- Closes the front of a robot's pedestal over its mains equipment and comes off for service.
- Datum: the floor and the pedestal's vertical centre line.
- Frame behind it: 500 mm wide, from 100 mm above the floor to the top plate's underside at 530 mm.
- M6 threads in the frame: one at x = 0, height 511 mm; two at x = ±235, height 316 mm; two at x = ±235, height 135 mm.
- The side panels are 2 mm thick, lie outside the frame and end level with its front.
- It takes knocks from shoes and pallets, and is lifted off by hand.
- It must be earthed. No openings are needed.
- Make 40 a year.

A flat sheet does this, so there is nothing to fold. I use 2 mm DC01, laser cut: stiff enough between five screws, and steel takes a welded earth stud. The stud is a part of its own and isn't in the model: M4 x 10, welded to the panel's back at x = 0, height 340 mm. It goes on before the powder coat and is masked, so that the earth lead's terminal sits on bare metal.

It is 504 mm wide, the frame plus both side panels, so it covers their cut edges. The height is 429 mm, from the frame's lower edge to 1 mm below the top plate, which lets it come straight off.

The five holes are 7.5 mm for M6. The welded frame's threads won't be exactly placed, and this allows 0.75 mm in every direction.

Hands hold it by its edges, so the outline is broken 0.3 mm on both sides and the corners have 3 mm radii. The broken edge also holds powder coat better than a sharp one.

The model, in build123d:

```python
"""Front panel."""

import math
from functools import cache
from build123d import *

TOP_Z = 540  # pedestal top over the floor
CLEAR = {2.5: 2.9, 3: 3.4, 4: 4.5, 5: 5.5, 6: 6.6, 8: 9, 10: 11, 16: 17.5}
SHEET_BREAK = 0.3
STAND_X, STAND_Y, TOP_T = 500, 830, 10
TUBE = 30
PANEL_T = 2
FLOOR_Z = 100
FRAME_Y = STAND_Y - 2 * PANEL_T
RAIL_X = (STAND_X - TUBE) / 2
RAIL_Y = (FRAME_Y - TUBE) / 2
RAIL_Z = TOP_Z - TOP_T - TUBE / 2
PANEL_H = TOP_Z - TOP_T - 1 - FLOOR_Z
PANEL_TOP_SCREW, PANEL_SCREWS, SIDE_PANEL_SCREWS = RAIL_Z - 4, (316, 135), (341, 160)
NETWORK_AT, GUARD_AT, PENDANT_AT, INLET_AT, AIR_AT = (150, 310), (-90, 310), (-150, 310), (-150, 220), (150, 220)  # x and height over the floor, on the rear panel
NETWORK_HOLE = 16.2
INLET_CUT = (27.5, 47.5)
INLET_SCREWS = 40
AIR_HOLE = 14.2
VENTS, VENT_L, VENT_W, VENT_PITCH, VENT_Z = 8, 160, 6, 14, 220
DOWN = (Align.CENTER, Align.CENTER, Align.MAX)


def drill(patterns):
    """Drills the patterns into the part that is being built."""
    for p in patterns:
        with Locations(*p.places):
            if p.counterbore:
                CounterBoreHole(p.d / 2, p.counterbore[0] / 2, p.counterbore[1], p.depth + 0.5)
            elif p.countersink:
                CounterSinkHole(p.d / 2, p.countersink / 2, p.depth + 0.5, counter_sink_angle=90)
            elif p.blind:
                Cylinder(p.d / 2, p.depth, align=DOWN, mode=Mode.SUBTRACT)
                if p.tap:
                    Cylinder((p.d - p.tap) / 2, p.depth + 1.6 * p.tap, align=DOWN, mode=Mode.SUBTRACT)
            else:
                Cylinder(p.d / 2, p.depth + 0.5, align=DOWN, mode=Mode.SUBTRACT)


def open_cuts(face):
    """The cuts of a plate that a hand or a lead meets: its outline, and every opening but the screws' holes."""
    return [face.outer_wire(), *[w for w in face.inner_wires() if w.length > math.pi * CLEAR[10]]]


def cut_plate(sketch, thickness, edge, patterns=()):
    """A flat piece with its open cuts broken on both sides, and its holes."""
    with BuildPart() as plate:
        extrude(sketch, amount=thickness)
        chamfer([e for face in plate.faces().filter_by(Plane.XY) for cut in open_cuts(face) for e in cut.edges()], edge)
        drill(patterns)
    return plate.part


def panel_screws(side):
    """A panel's y is the height over the floor."""
    half, heights = (RAIL_Y, SIDE_PANEL_SCREWS) if side == "Side" else (RAIL_X, PANEL_SCREWS)
    return [Pos(0, PANEL_TOP_SCREW)] + [Pos(i * half, z) for i in (-1, 1) for z in heights]


def inlet_screws(z):
    return [Pos(INLET_AT[0] + i * INLET_SCREWS / 2, INLET_AT[1], z) for i in (-1, 1)]


def panel_face(side):
    width = FRAME_Y if side == "Side" else STAND_X + 2 * PANEL_T
    with BuildSketch() as face:
        with Locations((0, FLOOR_Z + PANEL_H / 2)):
            RectangleRounded(width, PANEL_H, 3)
        with Locations(*panel_screws(side)):
            Circle(3.75, mode=Mode.SUBTRACT)
        if side == "Rear":
            with Locations(NETWORK_AT, GUARD_AT, PENDANT_AT):
                Circle(NETWORK_HOLE / 2, mode=Mode.SUBTRACT)
            with Locations(AIR_AT):
                Circle(AIR_HOLE / 2, mode=Mode.SUBTRACT)
            with Locations(INLET_AT):
                RectangleRounded(*INLET_CUT, 2, mode=Mode.SUBTRACT)
            with Locations(*inlet_screws(0)):
                Circle(CLEAR[3] / 2, mode=Mode.SUBTRACT)
        if side != "Front":
            with Locations((0, VENT_Z)):
                with GridLocations(0, VENT_PITCH, 1, VENTS):
                    SlotOverall(VENT_L, VENT_W, mode=Mode.SUBTRACT)
    return face.sketch


@cache
def make_panel(side):
    return cut_plate(panel_face(side), PANEL_T, SHEET_BREAK)


result = make_panel('Front')
```
